Four motor leads leave a small plastic block through a rubber grommet, and this part closes the block over it. It must hold the rubber down and guide the leads, and go on by hand without tools or screws.

Take the block's top rim as zero, downward. The pocket is 15.4 × 8.4 mm at the rim and narrows by 0.5° a side. The grommet's top is 1.3 mm down. Each long wall has three windows, 2.6 mm wide, from 4.2 to 5.5 mm down, at the middle and 6 mm to either side. The rubber leaves room beside its top for parts that reach these windows.

The leads are 2.2 mm thick, in one row at 1.8 and 5.4 mm on both sides of the middle. Up to 3 mm above the rim is free. It sits near live contacts, so it must be self-extinguishing. 3,000 a year; pulls on the leads are taken elsewhere.

Fixing by hand into six windows asks for snaps, and short snaps need a tough plastic. I chose PA6 V0, injection moulded.

The plate is 15.1 × 8.1 × 0.9 mm, 0.15 mm clear of the pocket all round, and its underside rests on the grommet. Six tabs hang from the long edges, each 2.2 mm wide and 0.6 mm thick. Their barbs stand out 0.45 mm and catch about 0.34 mm under the tops of the windows.

Going in, a tab bends by that 0.34 mm over 2.9 mm: 1.5 × 0.6 × 0.34/2.9² = 3.6% strain. Nylon bears this for a single snap; a glass-filled grade would be likely to crack.

Each lead passes a 2.3 mm hole in a 3.8 mm collar that rises 1 mm above the rim. At 3.6 mm pitch the collars merge into one stiff row. The mould's cavity half reaches past the plate's edges to form the barbs, so no slides are needed.

The part in FreeCAD (millimetres):

```python
"""Lead lid. Its underside lies at z = 0; six barbed tabs hang from its long edges, and a collar guides each lead."""

import FreeCAD as App
import Part
from FreeCAD import Vector

BLOCK_W = 18
BLOCK_FRONT = -122.5
BLOCK_WALL = 1.5
LEAD_Z = -128.2
LEAD_PITCH = 3.6
LEAD_X = [(k - 1.5) * LEAD_PITCH for k in range(4)]  # V, W, U, earth
BLOCK_BACK = 2 * LEAD_Z - BLOCK_FRONT
POCKET_WIDE, POCKET_LONG = BLOCK_W - 2 * BLOCK_WALL + 0.4, BLOCK_FRONT - BLOCK_BACK - 2 * BLOCK_WALL
BLOCK_HOLE_PITCH = 6
WINDOW_BOTTOM = 36.5
WINDOW_TOP = 37.8
LEAD_HOLE = 2.3
LID_TOP, LID_T, LID_PLAY, TAB_W, TAB_T, BARB = 41.6, 0.9, 0.15, 2.2, 0.6, 0.45
COLLAR_TUBE_D = 3.8
COLLAR_TOP = 43

edge, catch, tip = POCKET_LONG / 2 - LID_PLAY, WINDOW_TOP - LID_TOP + LID_T, WINDOW_BOTTOM + 0.1 - LID_TOP + LID_T
tab = [(edge, 0), (edge - TAB_T, 0), (edge - TAB_T, tip), (edge, tip), (edge + BARB, catch - 0.2), (edge + BARB, catch), (edge, catch)]

parts = []
for x in (-BLOCK_HOLE_PITCH, 0, BLOCK_HOLE_PITCH):
    for side in (-1, 1):
        points = [Vector(x - TAB_W / 2, side * y, z) for y, z in tab]
        profile = Part.Face(Part.makePolygon(points + points[:1]))
        parts.append(profile.extrude(Vector(TAB_W, 0, 0)))

wide = POCKET_WIDE - 2 * LID_PLAY
plate = Part.makeBox(wide, 2 * edge, LID_T, Vector(-wide / 2, -edge, 0))
plate = plate.makeFillet(0.4, [e for e in plate.Edges if abs(e.CenterOfMass.z - LID_T / 2) < 1e-6])

collar_height = COLLAR_TOP - LID_TOP + LID_T
holes = []
for x in LEAD_X:
    collar = Part.makeCylinder(COLLAR_TUBE_D / 2, collar_height, Vector(x, 0, 0))
    if x > 0:
        # keep the seam inside the neighbouring collar
        collar.rotate(Vector(x, 0, 0), Vector(0, 0, 1), 180)
    parts.append(collar)
    holes.append(Part.makeCylinder(LEAD_HOLE / 2, collar_height + 2, Vector(x, 0, -1)))

lid = plate.multiFuse(parts).removeSplitter()
lid = lid.cut(holes).removeSplitter()

result = lid
Part.show(result)
```
